- Inner half of a toy robot's left boot, which houses a motor drive. Datum: the floor under the ankle axis, on the plane where the boot's halves meet. "In" is toward the robot's middle.
- Ankle: a 5 mm peg on the leg, 28 up, reaching 3.4 into a face 17.6 in.
- Leg bar: 15 aft, 28 up, from 4 to 7 in, with a 5.15 hole; it swings 8 degrees each way. Its screw is an ST2.2 × 6.5 with a 6.5 washer head.
- Motor: axis 20 aft, 12.3 up; rear face 16.5 in, with a boss 10 × 2.3 and two tags 3 long, 6.6 fore and aft of the axis, to be soldered to two 0.8 wires that run up into the leg.
- Gear case: two 4.3 bosses, reaching 3 in, at 7.2 aft, 23.2 up and 32.5 aft, 20.5 up.
- Driven wheel, 20 across and 5 wide, 15 forward; idler, 12 across and 8 wide, 38 aft on a 2 × 16 pin. Both straddle the plane and touch the floor.
- Outer half: held by two ST2.2 × 6.5 tapping screws. At the toe, 31.4 forward and 5.8 up, its 4.4 boss reaches 1.2 in; at the heel, 48.2 aft and 6.9 up, its 4.6 socket takes a boss of this half, 1.2 deep.
- Load: 67 N pull on the boot.
- 100,000 a year.

This half is the drive's cradle as well as the boot's skin, so its inside matters more than its outside. It is moulded ABS, 1.25 mm thick, with the sole 1.5 above the floor and a slot for each wheel.

The drive drops in without screws. Two posts take the gear case's bosses, and a rib cradles the motor's rear boss. Behind each tag the wall is relieved to leave 1.4 for solder.

The ankle hole is 5.2 across in a thickened pad. A pull at the toe, 35 forward, levers on the leg bar, 15 aft, so the ankle takes 67 × (35 + 15) / 15 = 223 N. Even if this hole took that alone, it would bear 223 / (5 × 3.4) = 13 MPa; ABS yields at about 40. Beside it, a 5 mm peg with a shoulder carries the leg bar; a screw into its end keeps the bar on. A pull at the heel, 53 aft, puts 67 × 53 / 15 = 237 N on this peg, 1.65 from its shoulder. With its pilot hole the peg has a section modulus of 12 mm³, so it bends at 237 × 1.65 / 12 = 33 MPa, before the steel screw takes its share: it holds, but it is the weak spot. The top is open round the bar for its swing and for the motor's wires.

The idler's pin sits in a blind boss. The toe screw enters from this side; the heel has a boss for one from the other.

The part in CadQuery (millimetres):

```python
"""Left boot inner.

x = 0 lies 11 aft of the ankle axis, y is the height above the floor, and z runs in from the plane where the halves meet.
The numbers count x aft; the last step mirrors the part, so in the result x runs forward.
"""

import math
import cadquery as cq

WALL, RIB = 1.5, 1.1
SKIN = 1.25  # of the sculpted shells
DRAFT = 1.5
PIN_DRAFT = 0.8
UNDER = 1  # sculpted bodies start this far behind their parting plane
FAR = 42  # beyond every shell
PLAY = 0.15  # a side, between moulded pieces that move
SEAT = 0.1  # clearance at the drive's seats
LINE_W, LINE_DEEP = 0.7, 0.35  # panel lines
BOOT_X = 34.5
LEG_Y = -11  # hip and ankle stand one above the other
ANKLE_Z = 28
BAR_OFFSET = 15  # short side of the leg's parallelogram: the body's weight bears between its pivots and closes their play
SCREW_L = 6.5
PILOT, CLEAR, BOSS, SOCKET, TUBE = 1.75, 2.5, 4.4, 4.6, 7.2
RECESS = 4.8
SPIGOT, SCREW_SEAT = 1.2, 2.5  # a boss enters the other half; the head bears above the parting


def box(x0, x1, y0, y1):
    return [(x0, y0), (x1, y0), (x1, y1), (x0, y1)]


BAR_X = 27.5
BAR_T = 3
BAR_FOOT_PIN = 5
ANKLE_D, ANKLE_PAD, ANKLE_PAD_D, ANKLE_DEEP = 5, 17.6, 8, 3.4
BOOT = [(1.5, -46.4, 42.4, 23, 3.5), (5, -46, 42.4, 23, 3.5), (13, -42.6, 40.4, 22.2, 3.2), (19.5, -37.6, 36, 20.6, 2.8), (26, -29, 28, 17.4, 2.6), (30.5, -19.5, 19.5, 13.8, 2.5), (33, -12.5, 11, 9.5, 2.3)]
BOOT_RIM = [(-50, 4.4), (-14.4, 4.7), (1.5, 8.3), (18, 4.4), (48, 4.4), (48, 15.7), (-9.5, 15.7), (-13.9, 12.6), (-31.4, 13), (-33.6, 15.5), (-50, 15)]
BOOT_LINES = [[(-50, 11), (-35.3, 11.6), (-33.2, 9.2), (-12.7, 8.7), (-9, 11.9), (23, 11.5), (48, 11.5)]]
HEEL_LINES = [[(18, 25), (22, 17)], [(23, 25), (27, 17)], [(-12.6, 17.2), (-14.8, 14)]]
ARCH_LINES = [[(-14.4, 4.2), (-14.8, 2.2)], [(18, 3.9), (18.4, 2.2)]]
TOE_SCREW, HEEL_SCREW = (-42.4, 5.8), (37.2, 6.9)
TYRE_D = 20
WHEEL_W = 5
IDLER_D = 12
IDLER_W = 8
MOTOR_AT, AXLE_AT, IDLER_AT = (9, 12.3), (-26, TYRE_D / 2), (27, IDLER_D / 2)
MOTOR_FLATS = 15.1
MOTOR_L = 25
MOTOR_TABS = 3
MOTOR_REAR_BOSS, MOTOR_REAR_BOSS_H, SOLDER_ROOM = 10, 2.3, 1.4
MOTOR_TABS_X = (-6.6, 6.6)
PIN_D = 2
IDLER_PIN_L = 16
PIN_FLOAT = 0.35  # more than a pin's length strays
MOTOR_FACE = 8.5
SLEEVE_END = -0.5
CASE_SCREWS = [(-3.8, 23.2), (21.5, 20.5)]
CORED = 19.4  # about how deep the bosses on the gears' side are cored; the posts in this half are cored 4.6 less

ANKLE, BAR_FOOT = (LEG_Y, ANKLE_Z), (LEG_Y + BAR_OFFSET, ANKLE_Z)


def slope(degrees):
    return math.tan(math.radians(degrees))


def rank(values, limit):
    """How many of the rising values do not exceed the limit."""
    return sum(value <= limit for value in values)


def eased(rows):
    """A curve through the rows that never overshoots them: a function of 0 to 1, and its length."""
    pairs = list(zip(rows, rows[1:]))
    steps = [math.hypot(b[0] - a[0], max(abs(q - p) for p, q in zip(a[1:4], b[1:4]))) for a, b in pairs]
    rates = [[(q - p) / h for p, q in zip(a, b)] for (a, b), h in zip(pairs, steps)]
    turns = [rates[0], *([2 * p * q / (p + q) if p * q > 0 else 0 for p, q in zip(a, b)] for a, b in zip(rates, rates[1:])), rates[-1]]
    run = [0]
    for h in steps:
        run.append(run[-1] + h)

    def row(share):
        k = min(max(rank(run, share * run[-1]) - 1, 0), len(steps) - 1)
        h = steps[k]
        t = (share * run[-1] - run[k]) / h
        return [(1 + 2 * t) * (1 - t) ** 2 * a + t * (1 - t) ** 2 * h * p + t * t * (3 - 2 * t) * b + t * t * (t - 1) * h * q
                for a, b, p, q in zip(rows[k], rows[k + 1], turns[k], turns[k + 1])]

    return row, run[-1]


def on_row(row, turn):
    """The point of a row's half section at turn, which runs from 0 to 1."""
    y, x0, x1, high, full = row
    half, high = (x1 - x0) / 2, high + UNDER
    c, s = math.cos(math.pi * turn), math.sin(math.pi * turn)
    reach = (abs(c) ** full + abs(s) ** full) ** (-1 / full)
    return cq.Vector((x0 + x1) / 2 + (half - slope(DRAFT) * high * reach * s) * reach * c, y, high * reach * s - UNDER)


def hull(rows, grow=0, start=None, end=None):
    """Half a sculpted body, lofted along y through rows (fullness 2 is an ellipse, 5 nearly square).
    grow offsets its surface, start and end shorten it."""
    row, length = eased(rows)
    heights = [row(k / 400)[0] for k in range(401)]
    ends = [0, 1]
    for i, y in enumerate((start, end)):
        if y is not None:
            k = min(max(rank(heights, y), 1), 400)
            ends[i] = (k - 1 + (y - heights[k - 1]) / (heights[k] - heights[k - 1])) / 400
    count = min(max(round(length * (ends[1] - ends[0]) / 3), 5), 24)
    grid = []
    for i in range(count + 1):
        share = ends[0] + (ends[1] - ends[0]) * i / count
        here, before, after = row(share), row(share - 0.5 / count), row(share + 0.5 / count)
        line = []
        for t in (j / 18 for j in range(19)):
            normal = (on_row(after, t) - on_row(before, t)).cross(on_row(here, min(t + 0.02, 1)) - on_row(here, max(t - 0.02, 0)))
            line.append(on_row(here, t) + normal.normalized() * grow)
        line[0].z = line[-1].z = -UNDER
        if i in (0, count):  # flat ends, with draft
            level = sum(p.y for p in line) / len(line)
            line = [cq.Vector(p.x, level + p.z * slope(DRAFT) * (-1 if i else 1), p.z) for p in line]
        grid.append(line)
    sheet = cq.Face.makeSplineApprox(grid, tol=0.04, minDeg=3)
    first, *rims, last = sorted(sheet.Edges(), key=lambda e: e.startPoint().y + e.endPoint().y)
    chords = [cq.Edge.makeLine(e.startPoint(), e.endPoint()) for e in (first, last)]
    caps = [cq.Face.makeFromWires(cq.Wire.assembleEdges(edges))
            for edges in ([first, chords[0]], [last, chords[1]], [*rims, *chords])]
    return cq.Solid.makeSolid(cq.Shell.makeShell([sheet, *caps])).fix()


def outline(points, z=0, grow=0):
    """A closed wire through the points, grown outward."""
    flat = [cq.Vector(*p) for p in points]
    way = math.copysign(1, sum(a.cross(b).z for a, b in zip(flat, flat[1:] + flat[:1])))
    moved = []
    for before, here, after in zip(flat[-1:] + flat[:-1], flat, flat[1:] + flat[:1]):
        a, b = ((q - p).normalized().cross(cq.Vector(0, 0, way)) for p, q in ((before, here), (here, after)))
        moved.append(here + (a + b) * (grow / (1 + a.dot(b))) + cq.Vector(0, 0, z))
    return cq.Wire.makePolygon(moved, close=True)


def prism(points, z0=-0.5, z1=FAR, grow=0, draft=DRAFT, true_at=None):
    """An outline drawn from z0 to z1, narrowing upward by draft; it has its true size at z0 or at true_at."""
    at = z0 if true_at is None else true_at
    return cq.Solid.makeLoft([outline(points, z, grow - (z - at) * slope(draft)) for z in (z0, z1)], True)


def pocket(points, z0, z1=FAR, grow=0):
    """The same, widening upward: a pocket seen from outside, or a rib or pad seen from inside."""
    return prism(points, z0, z1, grow, draft=-PIN_DRAFT)


def panel_lines(rows, lines, high=0):
    """What is cut from a body to groove it along these lines."""
    strips = []
    for line in lines:
        flat = [cq.Vector(*p) for p in line]
        ways = [(b - a).normalized() for a, b in zip(flat, flat[1:])]
        across = [(a + b).cross(cq.Vector(0, 0, 1)) * (LINE_W / 2 / (1 + a.dot(b))) for a, b in zip(ways[:1] + ways, ways + ways[-1:])]
        edge = [p + n for p, n in zip(flat, across)] + [p - n for p, n in zip(flat, across)][::-1]
        strips.append(pocket([(p.x, p.y) for p in edge], -0.4, 30, grow=-0.08))
    return cq.Workplane(obj=cq.Compound.makeCompound(strips)).cut(hull(rows, high - LINE_DEEP))


def taper(spot, d, z0, z1, draft=PIN_DRAFT):
    """A round pin, boss or hole of d at z0, which widens toward z1."""
    high = abs(z1 - z0)
    wide = d + 2 * high * slope(draft)
    if draft:
        low_d, top_d = (d, wide) if z1 > z0 else (wide, d)
        pin = cq.Solid.makeCone(low_d / 2, top_d / 2, high)
    else:
        pin = cq.Solid.makeCylinder(d / 2, high)
    return pin.rotate(cq.Vector(0, 0, 0), cq.Vector(0, 0, 1), 37).translate(cq.Vector(*spot, min(z0, z1)))


def pilot(spot, z0, z1):
    """The hole that a tapping screw cuts into, from its mouth at z0."""
    return taper(spot, PILOT + 0.05, z0, z1, draft=-PIN_DRAFT)


def tie(spot, way, z=0.6):
    """In a room: a rib from a boss to the wall beside it."""
    (x, y), (dx, dy) = spot, way
    a, b = cq.Vector(x, y) + cq.Vector(dx, dy).normalized() * (PILOT / 2 + 0.5), cq.Vector(x + dx, y + dy)
    across = cq.Vector(dy, -dx).normalized() * (RIB / 2)
    return pocket([(p.x, p.y) for p in (a - across, b - across, b + across, a + across)], z, 30)


def boot_skin():
    rim = (
        cq.Workplane(obj=hull(BOOT, 0.7, None, 19))
        .intersect(prism(BOOT_RIM, draft=PIN_DRAFT, true_at=20))
        .cut(panel_lines(BOOT, BOOT_LINES, 0.7))
    )
    return (
        cq.Workplane(obj=hull(BOOT))
        .cut(panel_lines(BOOT, HEEL_LINES + ARCH_LINES))
        .union(rim)
        .union(taper(ANKLE, ANKLE_PAD_D + 1.6, ANKLE_PAD, -0.6))
        .cut(taper(ANKLE, ANKLE_PAD_D - 0.2, ANKLE_PAD, FAR, draft=5))
        .intersect(cq.Workplane("XY").box(200, 200, 100, centered=(True, True, False)))
        .cut(taper(TOE_SCREW, RECESS, SCREW_SEAT, FAR))
    )


def boot_room():
    bar_near, bar_far = BOOT_X - BAR_X - BAR_T, BOOT_X - BAR_X
    room = (
        cq.Workplane(obj=hull(BOOT, -SKIN, start=BOOT[0][0] + SKIN, end=BOOT[-1][0] - 0.2))
        # the tube round the screw recess, with a socket for the other half's boss
        .cut(taper(TOE_SCREW, TUBE, -2, FAR))
        .union(taper(TOE_SCREW, SOCKET, SPIGOT, -1.5))
        .union(taper(TOE_SCREW, CLEAR, 0, SCREW_SEAT + 0.3, draft=0))
        # the boss that the heel screw cuts into
        .cut(taper(HEEL_SCREW, BOSS - 0.04, -SPIGOT - 1, FAR))
        .union(pilot(HEEL_SCREW, -0.5, 9))
        .cut(taper(ANKLE, ANKLE_PAD_D + 0.8, ANKLE_PAD - ANKLE_DEEP - 0.3, FAR))
        .union(taper(ANKLE, ANKLE_D + 0.2, ANKLE_PAD + 1, 2))
        .cut(taper(IDLER_AT, BOSS - 0.4, IDLER_W / 2 + 2 * PLAY, FAR))
        .union(taper(IDLER_AT, PIN_D + 0.02, IDLER_PIN_L / 2 + PIN_FLOAT, 0))
        .cut(tie(IDLER_AT, (0, -4), IDLER_W / 2 + 1))
    )
    for (x, _), long, wide in ((AXLE_AT, 17, WHEEL_W), (IDLER_AT, 13, IDLER_W)):  # the wheels stand through the sole
        room = room.union(prism(box(x - long / 2, x + long / 2, 0, 4), -0.6, wide / 2 + 0.5))

    # the leg bar's peg, and the way for bar and wires through the top
    room = (
        room.cut(pocket(box(BAR_FOOT[0] - 2.4, BAR_FOOT[0] + 2.4, ANKLE_Z, 40), bar_far + 0.7))
        .union(prism(box(BAR_FOOT[0] - 7, BAR_FOOT[0] + 5.4, ANKLE_Z, 40), -0.6, bar_far + 0.5))
        .cut(taper(BAR_FOOT, BAR_FOOT_PIN + 1.6, bar_far + PLAY, FAR))
        .cut(taper(BAR_FOOT, BAR_FOOT_PIN, bar_near - PLAY, bar_far + 1, draft=0))
        .union(pilot(BAR_FOOT, bar_near - 1, bar_near + SCREW_L + 1))
    )

    # sockets for the gear frame's bosses, a cradle for the motor's rear boss, and room to solder its tags
    for spot in CASE_SCREWS:
        room = (
            room.cut(taper(spot, TUBE - 0.4, -SLEEVE_END + 0.5, FAR))
            .union(taper(spot, SOCKET - 0.15, 3 + SEAT, 0))
            .union(taper(spot, SOCKET - 1.4, CORED - 4.6, 0))
        )
    (x, y), rear = MOTOR_AT, MOTOR_L - MOTOR_FACE
    room = (
        room.cut(pocket(box(x - WALL, x + WALL, 0, y + MOTOR_FLATS / 2), rear + SEAT))
        .union(taper(MOTOR_AT, MOTOR_REAR_BOSS + SEAT, rear + MOTOR_REAR_BOSS_H + 0.6, rear - 1))
    )
    for tab in MOTOR_TABS_X:
        room = room.union(taper((x + tab, y), BOSS, rear + MOTOR_TABS + SOLDER_ROOM, rear, draft=5))
    return room


spigot = (
    cq.Workplane(obj=taper(HEEL_SCREW, BOSS, 0, -SPIGOT, draft=-2))
    .cut(taper(HEEL_SCREW, PILOT + 0.04, 0, -SPIGOT, draft=3))
)

result = boot_skin().cut(boot_room()).union(spigot).mirror("YZ")
```
